The tiller of a walk-along stacker turns on a 12 mm steel shelf, 170 wide, that stands out from an upright back plate, and a pair of these parts stiffens the corner below it. From that corner, the tiller's axis lies 153 mm out and the back plate reaches 85 down; screws with 16 mm heads sit on the back plate 42 to each side of the middle, and under the shelf a stop arm sweeps no nearer than 143 from the back plate. An operator may pull with 300 N at 715 above the middle of the shelf's thickness, and the tiller should feel firm. Yearly need: 400.

Firmness decides here, more than strength. The pull puts 215 N·m into the shelf. Over the full 153 mm, a bare 12 mm shelf would tilt by 6.5 mrad, which is 4.7 mm at the operator's hands. A gusset that reaches 95 mm out leaves only 58 mm to bend freely, and the movement falls to about 1.8 mm. It ends 48 mm short of the stop arm.

The shape is a laser-cut triangle of 8 mm S355 with blunt ends: 12 mm high at the nose and 15 mm wide at the foot, so that neither burns away when it is welded. It is 80 mm deep, which leaves 5 mm of back plate below it for the weld.

The pair stands 68 mm to each side of the middle. That leaves 14 mm between gusset and screw heads, and 13 mm to the shelf's edge for the outer weld.

The model, in build123d:

```python
"""Shelf gusset."""

from build123d import *

SIDE = Plane.YZ
FRONT = Plane.XZ
Y = Vector(0, 1, 0)
SIDE_T = 8
GUSSET_H = 80


def level(view, at):
    """The plane of that view through a coordinate."""
    return view.offset(-at if view is FRONT else at)


def outline(corners):
    """A sketch through corners (u, v), or (u, v, radius) where they are rounded."""
    turn = sum(a[0] * b[1] - a[1] * b[0] for a, b in zip(corners, corners[1:] + corners[:1]))
    with BuildSketch() as sketch:
        Polygon(*[c[:2] for c in (corners if turn > 0 else corners[::-1])], align=None)
        for u, v, *r in corners:
            if r and r[0] > 0:
                fillet(sketch.vertices().sort_by_distance((u, v, 0))[0], r[0])
    return sketch.sketch


def about(middle, size):
    return middle - size / 2, middle + size / 2


def pad(sketch, view, span, mode=Mode.ADD):
    """Extrudes a sketch of that view between two coordinates."""
    a, b = sorted(span)
    extrude(level(view, a) * sketch, b - a, dir=Y if view is FRONT else view.z_dir, mode=mode)


with BuildPart() as part:
    pad(outline([(0, 0), (-95, 0), (-95, -12), (-15, -GUSSET_H), (0, -GUSSET_H)]), SIDE, about(0, SIDE_T))

result = part.part
```
